Round deck under the battery pod of a flying camera carrier; ten a year, rain outside. From its centre, x along the 38 mm bar beneath:

- Bar: M5 at (±55, ±10.5).
- Battery posts: M4 at (±80, ±76), 38 N each in a jolt.
- Circuit boards, cooled through the deck, M3: four with holes ±34, ±21 about (±105, ±43); one with ±61, ±39 about (0, -94).
- Cases, M3: ±60, ±26 about (0, 97); ±17 along x about (10, 38).
- Grommets for 20 mm holes: (±28, 0), (-58, ±34).
- Switch, 12 mm bushing: (52, 38). Socket, 16 mm: (-86, 98).

The weather cover's inside is 164 mm from the centre at the deck and leans inward 5°. It is held by M4 screws on the four diagonals, 21 mm above the deck's underside, and must come off without reaching inside.

This is a flat plate with many holes and four upright fixings, so I laser-cut it from 4 mm 5052 sheet and bend up four tabs. That alloy bends well, but an inside radius of one thickness is tight at 4 mm and needs a trial.

The tabs are 20 mm wide and bent 95°, to follow the cover's lean. Each has a 5.4 mm hole for a pressed-in M4 nut, so the cover unscrews from outside. Slots of 4 mm beside each tab keep the bend from tearing the disc. The disc's radius is 163 mm, about 1 mm inside the cover.

Two posts on one side press with 76 N, 57 mm out from the bar's edge: 4.3 N m on a section 324 mm wide, or 5 MPa. The 4 mm are there for the threads. They give M3 eight turns, so 26 screws need no nuts, and the plate spreads the boards' heat.

The part in CadQuery (millimetres):

```python
"""Pod base."""

from math import cos, radians, sin, tan
import cadquery as cq

CLEAR = {2: 2.4, 3: 3.4, 4: 4.5, 5: 5.5, 6: 6.6}
frame_up = 485
pod_rim_z = 470
pod_r = 168
pod_taper = 5
cover_sleeve = (4.2, 6, 3)  # keeps a rim screw from crushing its cover
clinch_hole = 5.4
switch_at = (52, 38)
switch_bush = 12
charge_at = (-86, 98)
charge_bush = 16
deck_t, pod_base_r, pod_tab_h, tab_w, tab_screw = 4, 163, 28, 20, 7
pod_bolts = [(x * 55, y * 10.5) for x in (1, -1) for y in (1, -1)]
pillars = [(x * 80, y * 76) for x in (1, -1) for y in (1, -1)]
harness_x, harness_hole, fibre_holes = 28, 20, [(-58, -34), (-58, 34)]
deck_holes = [(-harness_x, 0), (harness_x, 0), *fibre_holes]
servo_holes = [(x * 34, y * 21) for x in (1, -1) for y in (1, -1)]
control_holes = [(x * 61, y * 39) for x in (1, -1) for y in (1, -1)]
pod_servos = [(105, 43, 0), (105, -43, 0), (-105, 43, 180), (-105, -43, 180)]
control_at, converter_at, pod_imu_at = (0, -94), (0, 97), (10, 38)
converter_screws = [(x * 60, y * 26) for x in (1, -1) for y in (1, -1)]
imu_screws = [(17, 0), (-17, 0)]


def rim_screw(r, taper, height, rise):
    """The place on a cover's wall, at a height above the rim, with z pointing out; the rim is rise below the deck."""
    lean = radians(taper)
    return cq.Plane(
        origin=(r - height * tan(lean), 0, height - rise),
        xDir=(0, 1, 0),
        normal=(cos(lean), 0, sin(lean)),
    )


pod_screw_z = frame_up + pod_tab_h - tab_screw - pod_rim_z
rim_angles = (45, 135, 225, 315)  # of the covers' screws


def bent_tab(start, width, thickness, angle, height):
    """A tab bent up by angle on an inside radius of one thickness; the bend begins at x = start, the tip's outer edge is at height."""
    a, r = radians(angle), 2 * thickness
    straight = (height - r * (1 - cos(a))) / sin(a)

    def bend(radius, turn, along=0):
        return (
            start + radius * sin(turn) + along * cos(turn),
            r - radius * cos(turn) + along * sin(turn),
        )

    inner = r - thickness
    return (
        cq.Workplane("XZ")
        .moveTo(start, 0)
        .threePointArc(bend(r, a / 2), bend(r, a))
        .lineTo(*bend(r, a, straight))
        .lineTo(*bend(inner, a, straight))
        .lineTo(*bend(inner, a))
        .threePointArc(bend(inner, a / 2), (start, thickness))
        .close()
        .extrude(width / 2, both=True)
    )


def tab_start(r, taper, rise, thickness):
    """Where the bend begins for a tab that lies inside a cover whose rim is rise below the deck."""
    lean = radians(taper)
    return r - (cover_sleeve[2] + 2 * thickness) / cos(lean) - (rise + 2 * thickness) * tan(lean)


pod_tab = tab_start(pod_r, pod_taper, frame_up - pod_rim_z, deck_t)


def on_deck(at, holes):
    return [(at[0] + x, at[1] + y) for x, y in holes]


pod_threads = [*on_deck(control_at, control_holes), *on_deck(converter_at, converter_screws), *on_deck(pod_imu_at, imu_screws),
               *[p for at in pod_servos for p in on_deck(at, servo_holes)]]

notch = (
    cq.Workplane("XY")
    .center(pod_tab + pod_base_r / 2, 0)
    .rect(pod_base_r, tab_w)
    .extrude(deck_t)
)
relief = (
    cq.Workplane("XY")
    .pushPoints([(pod_tab - deck_t + pod_base_r / 2, side * (tab_w + deck_t) / 2) for side in (1, -1)])
    .rect(pod_base_r, deck_t)
    .extrude(deck_t)
)  # bend relief

screw_hole = (
    cq.Workplane(rim_screw(pod_r, pod_taper, pod_screw_z, frame_up - pod_rim_z))
    .circle(clinch_hole / 2)
    .extrude(-(cover_sleeve[2] + deck_t + 0.5))
)
tab = bent_tab(pod_tab, tab_w, deck_t, 90 + pod_taper, pod_tab_h).cut(screw_hole)

result = (
    cq.Workplane("XY")
    .circle(pod_base_r)
    .extrude(deck_t)
    .faces(">Z")
    .workplane(origin=(0, 0, deck_t))
    .pushPoints(pod_bolts).hole(CLEAR[5])
    .pushPoints(pillars).hole(CLEAR[4])
    .pushPoints(deck_holes).hole(harness_hole)
    .pushPoints([switch_at]).hole(switch_bush + 0.5)
    .pushPoints([charge_at]).hole(charge_bush + 0.5)
    .pushPoints(pod_threads).hole(3)
)

for angle in rim_angles:
    turn = ((0, 0, 0), (0, 0, 1), angle)
    result = (
        result.cut(notch.rotate(*turn))
        .cut(relief.rotate(*turn))
        .union(tab.rotate(*turn))
    )
```
